Hold a capacitor beside a quadcopter's rear right arm: a can 8 mm in diameter and 12 mm long, about 1 g, upright with its legs down.

Datum: a point in the arm's lead slot, at the arm's top face; x left, y rearward. The arm is 4 mm thick, and its upper edges, the slot's too, have a 0.4 mm bevel. Its slot tapers from a 3 mm end radius at (6.6, −4.9) to 1.6 mm at (−8, 5.9). An M2 screw comes up through the slot at the datum, with an 8 mm washer under the arm. The can's axis is at (9, 5.6), clear of the arm, and its top is 4 mm above the arm's top face.

The propeller passes 13 mm above the arm; stay below 10 mm. The mount must not turn on its single screw, and the can should go in without tools or glue. We need 300 a year.

The shape combines a ring, spring hooks and a key, so I sinter it from PA12.

The can goes in from below, into a ring with an 8.4 mm bore and a 1 mm wall, until it meets a ledge 4 mm above the arm. Two hooks, 3.5 mm wide, reach down beside it and snap 0.5 mm under its lower rim. The legs stay free.

To stop it turning, a tapered key drops into the arm's slot with 0.3 mm a side. It is 3.6 mm deep in a 4 mm arm, so the washer pulls on the arm and not on the key.

The screwed eye is 8 mm across, because it has to bridge the slot. With its bevels the slot is 5.5 mm wide there, so a 6 mm eye would rest on only 0.2 mm a side, less than the key's play, and could tip into the bevel as the screw is tightened. At 8 mm it rests on 1.2 mm a side.

The screw bites into an M2 insert, melted in from above and seated on the key, since threads cut in nylon would wear. The mount is 7 mm high and leaves 6 mm under the propeller. A second eye, 18 mm from the first, stays unused here.

The model, in build123d:

```python
"""Capacitor mount. A ring between two eyes, 18 mm apart; the origin is the eye that is screwed down."""

import math
from build123d import *

M2_CLEAR = 2.2
BASE_T = 4
CAP_EYE_SPAN = 18
CAP_SEAT_D, CAP_EYE_D = 8, 6  # the screwed eye is wider: it bridges the slot and its bevels
CAP_EYE_BORE = 3.6
CAP_RING_OFFSET, CAP_RING_D, CAP_BORE, CAP_MOUNT_H = 5.6, 10.4, 8.4, 7
CAP_KEY, CAP_KEY_H = ((0, 0, 2.05), (4.5, -3.3, 2.5)), BASE_T - 0.4  # lies in the arm's slot with 0.3 a side
CAP_HOOK, CAP_HOOK_ANGLE, CAP_BARB = (1, 3.5), -30, 0.5  # thickness and width
INSERT_D, INSERT_L = 3, 3  # M2 heat-set insert
CAP_D = 8
CAP_L = 12
CAP_TOP = 8


def flipped(corners, sx, sy):
    return [(sx * x, sy * y, *rest) for x, y, *rest in corners]


def face_up(edges):
    face = Face(Wire(edges))
    return face if face.normal_at().Z > 0 else -face


def outline(corners):
    """A face bounded by straight lines and corner arcs."""
    ends, edges = [], []
    for k, (x, y, r) in enumerate(corners):
        p = Vector(x, y)
        a, b = ((Vector(*corners[j][:2]) - p).normalized() for j in (k - 1, (k + 1) % len(corners)))
        half = math.acos(a.dot(b)) / 2
        ends.append((p + a * (r / math.tan(half)), p + (a + b).normalized() * (r / math.sin(half) - r), p + b * (r / math.tan(half))))
    for k, (start, middle, end) in enumerate(ends):
        if corners[k][2]:
            edges.append(Edge.make_three_point_arc(start, middle, end))
        edges.append(Edge.make_line(end, ends[(k + 1) % len(ends)][0]))
    return face_up(edges)


def taper_slot(a, b):
    """A slot between two round ends (x, y, radius)."""
    p, q = Vector(*a[:2]), Vector(*b[:2])
    way = (q - p).normalized()
    angle = math.degrees(math.acos((a[2] - b[2]) / (q - p).length))
    left, right = way.rotate(Axis.Z, angle), way.rotate(Axis.Z, -angle)
    return face_up([Edge.make_three_point_arc(p + left * a[2], p - way * a[2], p + right * a[2]), Edge.make_line(p + right * a[2], q + right * b[2]),
                    Edge.make_three_point_arc(q + right * b[2], q + way * b[2], q + left * b[2]), Edge.make_line(q + left * b[2], p + left * a[2])])


eyes, ring = [(0, 0), (CAP_EYE_SPAN, 0)], (CAP_EYE_SPAN / 2, CAP_RING_OFFSET)
r, ledge = CAP_D / 2, CAP_TOP - BASE_T
foot, back = ledge - CAP_L, r + CAP_HOOK[0]
hook = [(r, ledge, 0), (back - 0.3, ledge, 0), (back, 0, 0), (back, foot - 1.6, 0), (r + 0.2, foot - 1.6, 0), (r - CAP_BARB, foot - 0.4, 0), (r - CAP_BARB, foot - 0.15, 0),
        (r, foot + 0.2, 0)]
with BuildPart() as mount:
    with BuildSketch() as plan:
        for eye, d in zip(eyes, (CAP_SEAT_D, CAP_EYE_D)):
            with Locations(eye):
                Circle(d / 2)
        with Locations(ring):
            Circle(CAP_RING_D / 2)
        for eye in eyes:
            add(taper_slot((*eye, 1.3), (*ring, 1.5)))
        fillet(plan.vertices().filter_by(lambda v: 2 < v.X < CAP_EYE_SPAN - 2 or abs(v.Y) > 0.5).filter_by(lambda v: abs(v.Y - ring[1]) > 0.01), 0.6)
    extrude(amount=CAP_MOUNT_H)
    with BuildSketch():
        add(taper_slot(*CAP_KEY))
    extrude(amount=-CAP_KEY_H)
    with Locations(Plane.XY.reverse().shift_origin(ring)):  # the can goes in from below, up to a ledge
        Hole(CAP_BORE / 2, ledge)
        Hole(CAP_BORE / 2 - 0.8)
    with Locations((*ring, CAP_MOUNT_H)):
        Hole(CAP_BORE / 2, CAP_MOUNT_H - ledge - 0.8)
    with BuildSketch(Plane(Pos(*ring) * Rot(0, 0, CAP_HOOK_ANGLE) * Plane.XZ.location)):
        for side in (1, -1):
            add(outline(flipped(hook, side, 1)))
    extrude(amount=CAP_HOOK[1] / 2, both=True)
    with Locations(eyes[1]):
        Hole(CAP_EYE_BORE / 2)
    with Locations((0, 0, CAP_MOUNT_H)):  # the screw draws the insert down onto the key
        CounterBoreHole(M2_CLEAR / 2, CAP_EYE_BORE / 2, CAP_MOUNT_H - INSERT_L)
        Hole(INSERT_D / 2, CAP_MOUNT_H)

result = mount.part
```
